Please design the lid that closes the valve compartment in the handle of a surgical arm. 150 a year.

The handle has a recess for it, 65.7 x 23.4 mm and 1.5 mm deep, with R3.2 corners. Measure from the middle of the recess's rear edge, x forward. M2.5 threads wait at x = 4.4, y = ±8.5 and at x = 52.1, y = ±6.6. At x = 57.6 on the centre line a valve plug with a round head, 11.5 mm across, comes through and stands 1.5 mm proud of the handle's face. It must stay reachable with the lid on.

The lid carries no load but a gloved hand's grip. It must lie flush, match the white painted handle and stand wiping with disinfectant. Technicians take it off at each service.

The recess asks for a flat plate 1.5 mm thick, which is a stock sheet. Laser cutting gives outline and holes in one step, with nothing to bend and no tool to pay for. I take 5052-H32 aluminium: it resists cleaning agents and takes the same paint as the handle.

The plate is 65.3 x 23.0 mm, so it has 0.2 mm of gap all round, enough for a coat of paint and for lifting it out. Four 2.9 mm holes pass the M2.5 screws.

The plug gets a 12 mm hole, 0.25 mm clear of its head, so the valve can be opened without removing the lid. That leaves webs of 1.1 mm to the two front screw holes, narrow but unloaded. The plate is tumbled before painting, to take the sharpness off the cut edges.

CAD program (build123d, mm):

```python
"""Forearm cover. The rear edge of the handle's recess lies at x = 58.9, and the lid's outer face on z = 0."""

from build123d import *

CLEARANCE = {2: 2.4, 2.5: 2.9, 3: 3.4, 4: 4.5, 5: 5.5, 6: 6.6, 10: 10.5}  # ISO 273
ROOM_CORNER = 3.2
COVER_T, COVER_REAR, COVER_FRONT, COVER_W = 1.5, 59, 124.5, 23.4
COVER_SCREWS = [(x, side * y) for x, y in ((63.3, 8.5), (111, 6.6)) for side in (1, -1)]
VALVE_X = 116.5
PLUG_HEAD = 11.5
CUT = Mode.SUBTRACT


def cover_outline(play=0):
    with BuildSketch(mode=Mode.PRIVATE) as outline:
        with Locations(((COVER_REAR + COVER_FRONT) / 2, 0)):
            RectangleRounded(COVER_FRONT - COVER_REAR + play, COVER_W - 0.2 + play, ROOM_CORNER)
    return outline.sketch


with BuildPart() as cover:
    with BuildSketch():
        add(cover_outline(-0.2))
        with Locations(*COVER_SCREWS):
            Circle(CLEARANCE[2.5] / 2, mode=CUT)
        with Locations((VALVE_X, 0)):
            Circle(PLUG_HEAD / 2 + 0.25, mode=CUT)
    extrude(amount=COVER_T)

result = cover.part
```
